On the clockwise rotors of a small quadcopter, a nut clamps the plastic propeller to the motor. The propeller's hub is 8 mm across, and an M3 x 0.5 left-hand stud stands 4.5 mm out of it. Up to 15 mN m passes from motor to propeller by friction at the hub, at 12,300 rpm. The owner has only a 1.5 mm hex key to tighten it. Nothing may catch grass, and up to 9 mm of height is free above the hub. Annual quantity: 100,000.

I turn it from 6061-T6 bar: light on a fast rotor, and strong enough for an M3 thread with 1.4 diameters engaged. The outside is 7.7 mm across, just inside the hub's edge, and runs from a 2 mm skirt into a rounded point, 9 mm high in all, so grass slides off.

The key becomes a tommy bar in a 1.8 mm cross hole, 6.6 mm up. The hole's lower edge is 1.2 mm above the stud's end, so the key passes freely. About 0.15 N m by hand gives 0.15 / (0.2 x 0.003) = 250 N on the hub. At a friction of 0.2 and a mean radius of at least 2.5 mm that holds 125 mN m, against the 15 needed.

The thread runs 5.6 mm deep, so the nut seats before the stud bottoms. If the propeller still slips, it drags the nut anticlockwise, which tightens a left-hand thread.

The model, in CadQuery:

```python
"""Bullet nut LH."""

import math
import cadquery as cq

LEAD_IN = 0.3
STUD_D = 3
STUD_PITCH = 0.5
NUT_D, NUT_H, NUT_SKIRT, NUT_TIP = 7.7, 9, 2, 1.5
NUT_THREAD, NUT_DRILL = 5.6, 6.4
TOMMY_D, TOMMY_Z = 1.8, 6.6  # takes the 1.5 mm hex key


def slope(angle):
    return math.tan(math.radians(angle))


def nut_ogive():
    """The flank's radius, and the point (r, z) where it runs into the round tip."""
    run, inward = NUT_H - NUT_TIP - NUT_SKIRT, NUT_D / 2 - NUT_TIP
    between = (run ** 2 + inward ** 2) / (2 * inward)
    return between + NUT_TIP, (NUT_TIP * (between - inward) / between, NUT_H - NUT_TIP + NUT_TIP * run / between)


flank, blend = nut_ogive()
core = (STUD_D - STUD_PITCH) / 2
nut = (
    cq.Workplane("XZ")
    .polyline([
        (0, NUT_H),
        (0, NUT_DRILL + core / slope(59)),
        (core, NUT_DRILL),
        (core, NUT_THREAD),
        (STUD_D / 2, NUT_THREAD),
        (STUD_D / 2, LEAD_IN),
        (STUD_D / 2 + LEAD_IN, 0),
        (NUT_D / 2, 0),
        (NUT_D / 2, NUT_SKIRT),
    ])
    .radiusArc(blend, -flank)
    .radiusArc((0, NUT_H), -NUT_TIP)
    .close()
    .revolve(360, (0, 0, 0), (0, 1, 0))
)
tommy = cq.Workplane("YZ").center(0, TOMMY_Z).circle(TOMMY_D / 2).extrude(NUT_D, both=True)

result = nut.cut(tommy)
```
